This part joins a gantry's carriage to its rails. Datum is the ram's centreline at the beam's mid-height, x along the beam, z up. Behind it are four guide blocks at x = ±330, z = ±120, each with M10 threads on 52 × 72 mm; the weight hangs on the upper pair. In front, two upright cheeks, 25 thick and 440 high, stand at x = ±153.5 and centred on z = −10; they guide the ram. A deck with both drives rests on top, its underside at z = 210. End buffers leave 810 mm of width. Also attached are a cable chain (M6, x = −230 ± 30, z = 165), an oil metering bar behind, which must fit at x = 330 or −330, another at x = 270 in front, and pipe clips. Ram and load pull the upper blocks forward with 2.5 kN each. It must come apart and return true. The air is oily; 20 are needed yearly.

Flatness matters most, since four blocks and two cheeks take their position from this piece. It is S235 plate, laser-cut to 790 × 440 mm and ground on both faces to 25 mm; the top edge is ground for the deck.

The pull bends it between cheek and block, over 176.5 mm. A 200 × 300 mm window between the cheeks takes out about 12 kg. The 70 mm strip left above it is the weakest section, with 6 × 2,500 × 176.5 / (70 × 25²) = 61 MPa.

Block screws are counterbored from the front and cheek screws from the back, so no head stands in a neighbour's way. Dowels above the upper blocks carry the weight. Those for cheeks and deck sit in holes reamed with their partners, which brings the carriage back true. Zinc plating protects the ground faces without a thick coat.

The part in build123d (millimetres):

```python
"""Carriage plate. Seen from the front: x is the brief's x, and y is its z, upward. Here z runs forward; the plate's back, z = 0, lies on the four guide blocks."""

import math
from typing import NamedTuple
from build123d import *

G25 = 25
PAD_T = 12  # how far the seats of rails and racks stand off their tubes
PITCH = {3: 0.5, 4: 0.7, 5: 0.8, 6: 1, 8: 1.25, 10: 1.5, 12: 1.75, 16: 2}  # ISO 261 coarse threads
CORE = {3: 2.5, 4: 3.3, 5: 4.2, 6: 5, 8: 6.8, 10: 8.5, 12: 10.2, 16: 14}  # tap drills
CLEAR = {3: 3.4, 4: 4.5, 5: 5.5, 6: 6.6, 8: 9, 10: 11, 12: 13.5, 16: 17.5}  # ISO 273 medium
COUNTERBORE = {8: (15, 9), 10: (18, 11)}  # DIN 974: across, deep
PRESS = 0.02  # a dowel's hole is reamed through both pieces once they are set and screwed tight, and stays so much under size in the piece that keeps it


def grid(xs, ys):
    return [(x, y) for x in xs for y in ys]


def corners(a, b, x=0, y=0):
    return grid((x - a, x + a), (y - b, y + b))


def pair(a, x=0, y=0):
    return [(x - a, y), (x + a, y)]


def row(count, pitch):
    return [(k - (count - 1) / 2) * pitch for k in range(count)]


def clip_at(x, y, side=90):
    """A P-clip on the line through x, y; its screw stands in the direction `side` from there."""
    return Pos(x, y) * Rot(0, 0, side - 90) * Pos(0, P_CLIP_DROP)


def clip_screws(clips):
    return [(clip.position.X, clip.position.Y) for clip in clips]


class Guide(NamedTuple):
    rail_w: float
    rail_h: float
    pitch: float
    screw: int
    sink_d: float
    sink: float
    block_l: float
    block_w: float
    height: float
    flange: float
    block_screw: int
    holes: list


HG30 = Guide(28, 26, 80, 8, 14, 12, 97.4, 90, 42, 16, 10, corners(26, 36))  # ISO 12090 size 30, flanged block
HG25 = Guide(23, 22, 60, 6, 11, 9, 84, 70, 36, 14, 8, corners(22.5, 28.5))  # ISO 12090 size 25, flanged block
CHAIN_SCREWS = 30
METER_PITCH = 18
P_CLIP_DROP = 12
CLIP_THREAD_L = 8
BLOCK_STOP = HG30.block_w / 2 + 4  # a dowel of 8 beside each block of the leading rail locates it
Y_RAIL_AT = 120
RAM_W = 180
PLATE_W, PLATE_H, PLATE_MID, PLATE_WINDOW, Y_BLOCK_AT = 790, 440, -10, (200, 300), 330
PLATE_TOP = PLATE_MID + PLATE_H / 2
Z_BLOCK_OUT = RAM_W / 2 + PAD_T + HG25.height
FITTING_T = 3
CHEEK_IN = Z_BLOCK_OUT + FITTING_T
CHEEK_X = CHEEK_IN + G25 / 2
CHEEK_SCREWS, CHEEK_DOWELS = (-190, -80, 80, 190), (-135, 135)  # from the plate's middle
DECK_SCREWS, DECK_DOWELS = (-360, -220, -75, 75, 220, 360), (-290, 290)
Z_CHAIN_X = -230
Z_ANCHOR_Z = 165
Y_METER_AT, Z_METER_AT = (330, 0), (270, PLATE_MID)  # behind and before the plate
VALVES = row(5, METER_PITCH)
Y_OIL_OVER = 190
Y_OIL_CLIPS = [clip_at(x, level, side) for x in (-190, 190) for level, side in ((VALVES[2], -90), (VALVES[3], 90))] + [clip_at(-382, -Y_OIL_OVER)]
Z_OIL_VALVES, Z_FELT_VALVE, Z_FELT_RISER = {-1: (0, 2), 1: (1, 3)}, 4, -60  # the first are the valves to the ram's own guide blocks at the cheeks, lower and upper on each side
Z_OIL_CLIP_X = 112
Z_OIL_CLIPS = [clip_at(x, PLATE_MID + VALVES[k]) for x in (-Z_OIL_CLIP_X, Z_OIL_CLIP_X) for k in Z_OIL_VALVES[-1]]
Z_OIL_CLIPS += [clip_at(Z_OIL_CLIP_X, PLATE_MID + VALVES[Z_FELT_VALVE]), clip_at(Z_FELT_RISER, 175, 0)]
UP = (Align.CENTER, Align.CENTER, Align.MIN)
X, Y, Z = Vector(1, 0, 0), Vector(0, 1, 0), Vector(0, 0, 1)


def on(origin, normal=Z, along=X):
    """A frame that looks along normal, with its own x along `along`."""
    return Plane(origin, along, normal).location


def top(z):
    return on((0, 0, z))


UNDER = on((0, 0, 0), -Z)


def under(points):
    """The same points, as seen from below."""
    return [(x, -y) for x, y in points]


def holes(points, d, depth=None, face=Location()):
    with Locations(*[face * Pos(*p) for p in points]):
        Hole(d / 2, depth)


def blind(points, d, depth, face):
    """Drilled holes that end in the drill's point."""
    holes(points, d, depth, face)
    with Locations(*[face * Pos(*p, -depth) * UNDER for p in points]):
        Cone(d / 2, 0, d / 2 / math.tan(math.radians(59)), align=UP, mode=Mode.SUBTRACT)


def tapped(points, d, depth, face):
    """Blind threads, drilled three pitches deeper."""
    blind(points, CORE[d], depth + 3 * PITCH[d], face)
    holes(points, d, depth, face)


def counterbored(points, screw, face):
    with Locations(*[face * Pos(*p) for p in points]):
        CounterBoreHole(CLEAR[screw] / 2, COUNTERBORE[screw][0] / 2, COUNTERBORE[screw][1])


def meter_screws(outlets):
    return pair(outlets * METER_PITCH / 2 + 7)


def moved(points, x, y, turn=0):
    """A hole pattern turned, then set down at x, y."""
    return [tuple((Pos(x, y) * Rot(0, 0, turn) * Pos(*p)).position)[:2] for p in points]


Y_BLOCKS = corners(Y_BLOCK_AT, Y_RAIL_AT)
Y_BLOCK_SCREWS = [p for at in Y_BLOCKS for p in moved(HG30.holes, *at)]
Y_BLOCK_STOPS = pair(Y_BLOCK_AT, y=Y_RAIL_AT + BLOCK_STOP)
PLATE_CHEEK_SCREWS = grid((-CHEEK_X, CHEEK_X), [PLATE_MID + z for z in CHEEK_SCREWS])
PLATE_CHEEK_DOWELS = grid((-CHEEK_X, CHEEK_X), [PLATE_MID + z for z in CHEEK_DOWELS])
DOWEL_IN = 16  # how deep a dowel stands in a blind hole

with BuildPart() as part:
    with BuildSketch(), Locations((0, PLATE_MID)):
        Rectangle(PLATE_W, PLATE_H)
        RectangleRounded(*PLATE_WINDOW, 30, mode=Mode.SUBTRACT)
    extrude(amount=G25)
    counterbored(Y_BLOCK_SCREWS, 10, top(G25))
    counterbored(under(PLATE_CHEEK_SCREWS), 10, UNDER)
    holes(PLATE_CHEEK_DOWELS, 8 - PRESS)
    blind(under(Y_BLOCK_STOPS), 8 - PRESS, DOWEL_IN + 2, UNDER)
    holes(pair(CHAIN_SCREWS, Z_CHAIN_X, Z_ANCHOR_Z), 6)
    holes([p for at in (*pair(*Y_METER_AT), Z_METER_AT) for p in moved(meter_screws(5), *at, 90)], 5)  # the Y metering bar fits at either end
    tapped(clip_screws(Z_OIL_CLIPS), 4, CLIP_THREAD_L, top(G25))
    tapped(clip_screws(Y_OIL_CLIPS), 4, CLIP_THREAD_L, UNDER)
    edge = on((0, PLATE_TOP, G25 / 2), Y)
    tapped(grid(DECK_SCREWS, [0]), 10, 20, edge)
    blind(grid(DECK_DOWELS, [0]), 8 - PRESS, DOWEL_IN + 2, edge)

result = part.part
```
